- The counterpart of a punch that cuts a hole in a leaf from below.
- Punch: 2.00 diameter, flat, sharp-edged. It rises 3.2 past the surface that the leaf lies on, with up to 9.8 N. The leaf is 0.1 to 0.5 thick and lies between that surface and this part.
- The punch may stand up to 0.087 off this part's axis, and must never touch it. For a clean cut, the gap round a centred punch may be 0.1 at most.
- Seat: a through bore of 12.00 in a plate 12 thick. The part is centred on the punch at assembly and then fixed, so it needs a little room in its seat.
- The cut discs must not jam.
- Plant sap, and wiping with water.
- Three a year.

Two limits fix the bore. It must exceed 2 + 2 × 0.087 = 2.174 mm, and may not exceed 2.2. I choose 2.19 within 0.005, which leaves at least 0.092 and at most 0.098 round the punch.

A tolerance like that has to be made after hardening. The die is turned and drilled from stainless 420, hardened, cut to size by wire in its bore, and ground on its outside and cutting face. The bore's edge stays sharp; only the outer rims are chamfered.

The sized bore is just 2 mm long, and opens into a 4 mm relief. With the thickest leaf the punch still enters by 2.7 mm, so it pushes each disc past the narrow part.

The outside is 11.9 mm, which leaves 0.05 all round for centring and for the adhesive that fixes it.

The model, in CadQuery:

```python
"""Die. Its sharp bore looks down on the leaf; the slugs rise into the relief."""

import math
import cadquery as cq

PLATE = 12
DIE_D = 11.9
DIE_RELIEF = 4
DIE_BORE, DIE_RELIEF_DEPTH = 2.19, 9.5  # cut by wire within 0.005 after hardening: at most 0.1 round the punch, over a land of 2
POINT = 0.5 / math.tan(math.radians(59))  # length of a drill's point, in diameters
EDGE = 0.3  # broken edges and lead-ins


def drilled(d, depth):
    """A blind hole down from the origin, ending in the drill's point."""
    return (
        cq.Workplane("XZ")
        .polyline([(0, 0), (d / 2, 0), (d / 2, -depth), (0, -depth - POINT * d)])
        .close()
        .revolve(360, (0, 0, 0), (0, 1, 0))
    )


die = (
    cq.Workplane("XY")
    .circle(DIE_D / 2)
    .extrude(PLATE)
    .faces("|Z")
    .edges()
    .chamfer(EDGE)
    .faces(">Z")
    .workplane()
    .hole(DIE_BORE)
    .cut(drilled(DIE_RELIEF, DIE_RELIEF_DEPTH).translate((0, 0, PLATE)))
)

result = die
```
